Upper housing for an analytical balance: it carries keys, weighing chamber and sockets, and keeps a 100 ml spill off the mechanism below. Millimetres; x from centre, y from the front, z from the bench.

The 213 x 367 base has a rim rising at 13° from z 30 to z 62, with screws coming up at (±65, 9) and (±92, 150 and 340). An 8 mm pan post passes at y 186; stop it after 1.5 sideways. Round it, on a deck at z 84, lie a 1 mm floor plate and a ring 12 high, 88 inside. Glass side doors slide rearward at x ±94.8 on 6.7 x 5.6 tracks, y 116 to 276. The key board lies 9.6 under the sloping console. A tower stands on the deck from y 268, over the main board at z 116 with its rear sockets.

Our moulders allow one slide. 3,000 a year.

Console, deck and port panel are one ABS injection moulding with 2.5 mm walls, so no joint crosses the deck under the sample. The panel thins upward: its inner face leans by 1° for draft, which leaves about 1.6 mm inside the raised rim at its top.

The post needs a hole, and a spill must not find it. A collar therefore rises 14 mm from the deck. Floor plate and ring together reach 13 mm, so liquid runs out over the ring before it tops the collar. At the collar's foot the hole narrows to 11 mm, which stops the 8 mm post after 1.5 mm.

Three 4 mm pegs pass through the floor plate and centre the ring with about 0.3 mm of play. Rebates take the door tracks, and moulded grooves carry on behind them.

Four bosses lift the main board 32 mm above the deck. Ten vents, each 2 x 20 mm, open under it in the port panel.

The single slide forms that panel. The key board's screw holes slant with the console and would need a second slide, so they are drilled in a jig.

The model, in FreeCAD:

```python
"""Housing."""

import FreeCAD as App
import Part
from FreeCAD import Vector
from math import cos, radians, sin, sqrt, tan

SIDES = (-1, 1)
UP = Vector(0, 0, 1)
DOWN = Vector(0, 0, -1)
RIGHT = Vector(1, 0, 0)
M3_CLEAR = 3.4
PILOT = 2.3
WIDTH, DEPTH, NOSE_R, TAIL_R = 213, 367, 28, 6
SEAM_NOSE, SEAM, SLOPE, SWEEP_R, BAND = 30, 62, 13, 350, 7.5
WALL, DECK_W, DECK_Y, DECK_Z, DECK_LEAN = 2.5, 196, 105, 84, 5
DECK_REAR, PAN_Y = 364.5, 186
CASE_SCREWS, CASE_Z = [(s * 92, y) for s in SIDES for y in (150, 340)], 58
NOSE_SCREWS, NOSE_Z = [(s * 65, 9) for s in SIDES], 26  # hold the console down over its switches
CONSOLE = App.Placement(Vector(0, 0, SEAM_NOSE + BAND), App.Rotation(RIGHT, SLOPE))
FILM_W, FILM_Y, FILM_R, FILM_T = 200, (6, 101), (22, 3), 0.3
KEY, TARE, KEY_H, ROW_Y, ROW_PITCH, CROSS, KEY_PITCH = (12, 12), (25, 15), 0.5, 27, 19, (67, 68), 18
KEYS = [((-77 + i * ROW_PITCH, ROW_Y), KEY) for i in range(4)] + [((3, ROW_Y), TARE), ((27, ROW_Y), KEY)]
KEYS += [((CROSS[0] + i * KEY_PITCH, CROSS[1] + j * KEY_PITCH), KEY) for i, j in ((0, 1), (-1, 0), (0, 0), (1, 0), (0, -1))]
SCREEN, SCREEN_W, SCREEN_H, LEVEL, LEVEL_D, LAMP, LAMP_D = (-19, 67), 108, 34, (78, 28), 13, (43, 29), 3
PANE_T, PANE_LAP = 1, 2
SWITCH_H = 9.5
KEY_PLAY = 0.3
KEY_SINK = 0.9
KEY_TOP = KEY_H - FILM_T - KEY_PLAY - SWITCH_H  # the key board's upper face, from the console's surface
KEY_BOARD_HOLES, KEY_PILOT_L = [(-86, 42), (-48, 16), (19, 16), (-90, 95), (50, 81), (86, 50)], 8
KEY_SEATS = [CONSOLE.multVec(Vector(x, y, KEY_TOP)) for x, y in KEY_BOARD_HOLES]
TOWER_Y = 268
COVER_W = 147
PANEL_FOOT_W = 151
PANEL_TOP = 138.5
SEAM_GAP = 0.2
FLANGE_SCREWS = [(s * 65, 277) for s in SIDES]
LEAF_W = 8
LEAF_T = 0.3
LEAF_L = (-30, 5)
LEAF_TIP = 4
GROMMET_AT = (58, 314)
GROMMET_D = 25
UPRIGHT_SCREWS = [(s * COVER_W / 2, 350) for s in SIDES]
MAIN_Z = 116
MAIN_HOLES = [(s * 55, y) for s in SIDES for y in (292, 337)]
SERIAL_X = 48
DEVICE_X = 14.5
IONISER_X = -11
DC_X = -37.5
PORT_Z = 124
VENTS, VENT_PITCH, VENT_Z, VENT_H, SEAL_AT, SEAL_D, LOCK_AT = 14, 9.8, 97, 22, (19.6, 97.5), 21, (49, 73.5)
GLASS = 3
GLASS_PLAY = 0.25
DOOR_X = 93.3
DOOR_Y = 116
DOOR_Z = 80
TRACK_L, TRACK_WALL = 160, 1.6
POST_SCREW = (92.5, 111)
FLOOR_T = 1
RING_H = 12
COLLAR_D, COLLAR_TOP, RING_OPEN, PEG_D = 32, DECK_Z + FLOOR_T + RING_H + 1, 88, 4  # a spill leaves over the ring before it tops the collar
RING_PEG_R = (RING_OPEN - PEG_D) / 2 - 0.3
RING_PEGS = [(RING_PEG_R * cos(radians(a)), PAN_Y + RING_PEG_R * sin(radians(a))) for a in (90, 210, 330)]
POST_D = 8
SHIELD_TOP = 78


def rounded(x0, x1, y0, y1, front=0, rear=0, z=0):
    """A rectangular wire; front and rear: the radii of its corners."""
    corners = [(x0, y0, front), (x1, y0, front), (x1, y1, rear), (x0, y1, rear)]
    ways = [Vector(1, 0, 0), Vector(0, 1, 0), Vector(-1, 0, 0), Vector(0, -1, 0)]
    edges = []
    for i, (x, y, r) in enumerate(corners):
        corner, came, goes = Vector(x, y, z), ways[i - 1], ways[i]
        end = corner + goes * r
        if r:
            middle = corner + (goes - came) * (r * (1 - sqrt(0.5)))
            edges.append(Part.Arc(corner - came * r, middle, end).toShape())
        next_x, next_y, next_r = corners[(i + 1) % 4]
        edges.append(Part.LineSegment(end, Vector(next_x, next_y, z) - goes * next_r).toShape())
    return Part.Wire(edges)


def plate(at, w, h, r=0):
    x, y = at
    return Part.Face(rounded(x - w / 2, x + w / 2, y - h / 2, y + h / 2, r, r))


def disc(at, r):
    return Part.Face(Part.Wire(Part.makeCircle(r, Vector(*at, 0))))


def slot(at, length, width, turn=0):
    r = width / 2
    c = length / 2 - r
    wire = Part.Wire([
        Part.LineSegment(Vector(-c, -r, 0), Vector(c, -r, 0)).toShape(),
        Part.Arc(Vector(c, -r, 0), Vector(c + r, 0, 0), Vector(c, r, 0)).toShape(),
        Part.LineSegment(Vector(c, r, 0), Vector(-c, r, 0)).toShape(),
        Part.Arc(Vector(-c, r, 0), Vector(-c - r, 0, 0), Vector(-c, -r, 0)).toShape(),
    ])
    return Part.Face(wire).rotated(Vector(0, 0, 0), UP, turn).translated(Vector(*at, 0))


def prism(width, y0, y1, z0, z1, draft, radii=(0, 0)):
    """A block that narrows from z0 to z1; radii: its front and rear corners."""
    wires = []
    for z in (z0, z1):
        inset = abs(z - z0) * tan(radians(draft))
        front, rear = [r and r - inset for r in radii]
        wires.append(rounded(-width / 2 + inset, width / 2 - inset, y0 + inset, y1 - inset, front, rear, z))
    return Part.makeLoft(wires, True, True)


def pegs(places, d, z0, z1, draft=2):
    """Bosses or cored holes from z0 to their tips at z1, where they are d across."""
    height = abs(z1 - z0)
    foot = d / 2 + height * tan(radians(draft))
    return [Part.makeCone(foot, d / 2, height, Vector(x, y, z0), UP if z1 > z0 else DOWN) for x, y in places]


def holes(places, d, depth):
    """Holes that go down from each place."""
    return [Part.makeCylinder(d / 2, depth, place, DOWN) for place in places]


def below_seam(lift=0):
    rise = tan(radians(SLOPE))
    bend = Vector(-WIDTH, (SEAM - SEAM_NOSE) / rise, SEAM + lift)
    reach = SWEEP_R * tan(radians(SLOPE / 2))
    start = bend - Vector(0, cos(radians(SLOPE)), sin(radians(SLOPE))) * reach
    end = bend + Vector(0, reach, 0)
    middle = end + Vector(0, -sin(radians(SLOPE / 2)), cos(radians(SLOPE / 2)) - 1) * SWEEP_R
    sides = Part.makePolygon([
        end,
        Vector(-WIDTH, DEPTH + 50, SEAM + lift),
        Vector(-WIDTH, DEPTH + 50, -60),
        Vector(-WIDTH, -50, -60),
        Vector(-WIDTH, -50, SEAM_NOSE + lift - 50 * rise),
        start,
    ])
    wire = Part.Wire([Part.Arc(start, middle, end).toShape()] + sides.Edges)
    return Part.Face(wire).extrude(Vector(2 * WIDTH, 0, 0))


def hood(inset):
    """The upper housing as a solid, its faces set in by inset."""
    low = 20
    out, spread = (SEAM - low) * tan(radians(0.6)) - inset, (DECK_Z - 55) * tan(radians(DECK_LEAN)) - inset
    body = prism(WIDTH + 2 * out, -out, DEPTH + out, low, DECK_Z, 0.6, (NOSE_R + out, TAIL_R + out))
    body = body.common(below_seam(BAND - inset))
    if not inset:
        # the edges around the top, without those that run across it
        rim = [e for e in body.Edges if e.BoundBox.ZMin > SEAM_NOSE and e.BoundBox.XLength < WIDTH - 5]
        body = body.makeFillet(2.4, rim)
    deck = prism(DECK_W + 2 * spread, DECK_Y - spread, DECK_REAR + spread, 55, DECK_Z - inset, DECK_LEAN, (3 + spread,) * 2)
    return body.fuse(deck.cut(below_seam(BAND - 4))).removeSplitter()


def film_outline(grow=0):
    front, rear = FILM_R
    return Part.Face(rounded(-FILM_W / 2 - grow, FILM_W / 2 + grow, FILM_Y[0] - grow, FILM_Y[1] + grow, front + grow, rear + grow))


def window_outlines(grow=0):
    return [
        plate(SCREEN, SCREEN_W + 2 * grow, SCREEN_H + 2 * grow, 3 + grow),
        disc(LEVEL, LEVEL_D / 2 + grow),
        disc(LAMP, LAMP_D / 2 + grow),
    ]


def key_outlines(grow):
    return [plate(at, w + 2 * grow, h + 2 * grow, 1 + grow) for at, (w, h) in KEYS]


def console_cuts(faces, lift, way):
    """Faces laid on the console, lift from its surface, and extruded along way."""
    return [face.translated(Vector(0, 0, lift)).transformed(CONSOLE.toMatrix()).extrude(way) for face in faces]


RIB_X = [(i - (VENTS - 1) / 2) * VENT_PITCH for i in range(VENTS)]
BACK = App.Placement(Vector(0, DECK_REAR, 0), App.Rotation(RIGHT, 90))  # the panel's outer face: x across, y up


def port_openings():
    faces = [
        slot((SERIAL_X, PORT_Z), 31.6, 6.6),  # DE-9 D-sub, screw locks 25 apart
        plate((SERIAL_X, PORT_Z), 19.5, 11, 2.5),
        plate((DEVICE_X, PORT_Z - 0.9), 12.8, 11.8),  # USB type B
        disc((IONISER_X, PORT_Z), 6.5),  # mini-DIN
        disc((DC_X, PORT_Z), 5.2),  # barrel plug 5.5 x 2.1
        plate(LOCK_AT, 3, 7),  # security slot 3 x 7
        disc(SEAL_AT, 3),
    ]
    for x in RIB_X[:-1]:
        if abs(x + VENT_PITCH / 2 - SEAL_AT[0]) > SEAL_D / 2:
            faces.append(slot((x + VENT_PITCH / 2, VENT_Z), VENT_H - 2, 2, 90))
    return [face.transformed(BACK.toMatrix()).translated(Vector(0, 3.5, 0)).extrude(Vector(0, -7, 0)) for face in faces]


def panel_outline(grow=0):
    foot, top = PANEL_FOOT_W / 2 - SEAM_GAP + grow, COVER_W / 2 - SEAM_GAP + grow
    return [(-foot, DECK_Z), (foot, DECK_Z), (top, PANEL_TOP + grow), (-top, PANEL_TOP + grow)]


def panel_face(points):
    return Part.Face(Part.makePolygon([Vector(x, DECK_REAR, z) for x, z in points + points[:1]]))


def rear_panel():
    outer, inner = panel_outline(), panel_outline(-2)
    panel = panel_face(outer).extrude(Vector(0, -WALL - 1, 0))
    # the inner face leans by 1 degree
    spare = Part.makeBox(200, 10, 80, Vector(-100, -10, -10))
    lean = App.Placement(Vector(0, DECK_REAR - WALL, DECK_Z), App.Rotation(RIGHT, -1))
    panel = panel.cut(spare.transformed(lean.toMatrix()))
    raised = [panel_face([outer[1], outer[2], outer[3], outer[0], inner[0], inner[3], inner[2], inner[1]])]
    for x in RIB_X:
        if abs(x - SEAL_AT[0]) > SEAL_D / 2:
            raised.append(slot((x, VENT_Z), VENT_H, 3, 90).transformed(BACK.toMatrix()))
    return panel.fuse([face.extrude(Vector(0, 1.2, 0)) for face in raised]).removeSplitter()


def track_beams():
    """The steps under the deck that carry the door grooves."""
    beam = prism(13.6, DOOR_Y - 2, DEPTH, DECK_Z, DOOR_Z - 3.6, 1)
    return [beam.translated(Vector(s * (DOOR_X + 3), 0, 0)) for s in SIDES]


def housing_moulding():
    inside = track_beams()
    inside += pegs(UPRIGHT_SCREWS + FLANGE_SCREWS, 6, DECK_Z, DECK_Z - 11, 1)
    inside += pegs([(0, PAN_Y)], POST_D + 7, DECK_Z, SHIELD_TOP + 0.4)
    part = hood(0).cut(below_seam())
    part = part.cut(hood(WALL).cut(inside))

    bosses = pegs(CASE_SCREWS, 7, DECK_Z - 1, CASE_Z, 0.6)
    bosses += pegs(NOSE_SCREWS, 7, NOSE_Z + 12.2, NOSE_Z, 0.6)
    # the key board's bosses
    layer = Part.makeBox(WIDTH, 150, -WALL / 2 - KEY_TOP, Vector(-WIDTH / 2, 0, KEY_TOP)).transformed(CONSOLE.toMatrix())
    bosses += [boss.common(layer) for boss in pegs([(seat.x, seat.y - 0.5) for seat in KEY_SEATS], 6, SEAM, NOSE_Z, 0.6)]
    part = part.fuse(bosses)
    part = part.fuse(rear_panel())
    part = part.cut(port_openings())

    # console: a seat for the film, rebates for the windows, and under each key a hollow whose floor is its stop
    part = part.cut(console_cuts([film_outline(0.3)], -FILM_T, UP * 2))
    part = part.cut(console_cuts(window_outlines(PANE_LAP + 0.4), -FILM_T - PANE_T, UP * 3))
    part = part.cut(console_cuts(window_outlines(), 0, DOWN * 4))
    part = part.cut(holes([CONSOLE.multVec(Vector(*at, 0)) + Vector(0, 0, 2) for at, _ in KEYS], 7, 7))
    part = part.cut(console_cuts(key_outlines(1.5), -FILM_T - KEY_SINK, UP * 2))

    # deck: door grooves, and rebates for the tracks
    groove = prism(GLASS + 2 * GLASS_PLAY, DOOR_Y + 1, DEPTH, DOOR_Z, DECK_Z + 1, -1)
    rebate = prism(10.1, DOOR_Y - 0.1, DOOR_Y + TRACK_L + 0.1, DOOR_Z - TRACK_WALL, DECK_Z + 1, -1)
    for s in SIDES:
        part = part.cut(groove.translated(Vector(s * (DOOR_X + GLASS / 2), 0, 0)))
        part = part.cut(rebate.translated(Vector(s * (DOOR_X - GLASS_PLAY - TRACK_WALL + 5), 0, 0)))

    # the collar that keeps spills out, the bore that stops the post sideways, pegs for floor plate and ring
    part = part.fuse(pegs([(0, PAN_Y)], COLLAR_D, DECK_Z, COLLAR_TOP, 1))
    part = part.cut(pegs([(0, PAN_Y)], COLLAR_D - 3.8, COLLAR_TOP, DECK_Z, 1))
    part = part.cut(pegs([(0, PAN_Y)], POST_D + 3, SHIELD_TOP, DECK_Z, 1))
    part = part.fuse(pegs(RING_PEGS, PEG_D, DECK_Z, DECK_Z + 4, 1))

    # the earth spring's bed, and the way for the harnesses
    x, y = FLANGE_SCREWS[0]
    start = y + LEAF_L[0] - LEAF_TIP - 1
    for end, depth in ((y + LEAF_L[1] + 0.5, LEAF_T), (TOWER_Y + 2, 1)):
        part = part.cut(Part.makeBox(LEAF_W + 0.6, end - start, depth, Vector(x - LEAF_W / 2 - 0.3, start, DECK_Z - depth)))
    part = part.cut(holes([Vector(*GROMMET_AT, DECK_Z)], GROMMET_D, WALL))
    part = part.fuse(pegs(MAIN_HOLES, 6.6, DECK_Z, MAIN_Z, 1))
    part = part.cut(pegs(MAIN_HOLES, 3.4, DECK_Z - 4, MAIN_Z - 10, 1))
    part = part.cut(pegs(MAIN_HOLES, PILOT, MAIN_Z, MAIN_Z - 10, 0.5))
    part = part.cut(pegs(UPRIGHT_SCREWS + FLANGE_SCREWS, PILOT, DECK_Z, DECK_Z - 9.5, 0.5))
    part = part.cut(pegs(CASE_SCREWS, 2.5, CASE_Z, DOOR_Z - 4, 0.5))
    part = part.cut(pegs(NOSE_SCREWS, 2.6, NOSE_Z, NOSE_Z + 10.3, 0.5))
    part = part.cut(holes([Vector(s * POST_SCREW[0], POST_SCREW[1], DECK_Z) for s in SIDES], M3_CLEAR, WALL))
    return part


def key_pilots():
    """Blind holes up into the key board's bosses, with the drill's point."""
    way = CONSOLE.Rotation.multVec(UP)
    drills = []
    for seat in KEY_SEATS:
        shank = Part.makeCylinder(PILOT / 2, KEY_PILOT_L, seat, way)
        point = Part.makeCone(PILOT / 2, 0, PILOT / 2 / tan(radians(59)), seat + way * KEY_PILOT_L, way)
        drills.append(shank.fuse(point))
    return drills


result = housing_moulding().cut(key_pilots()).removeSplitter()
Part.show(result)
```
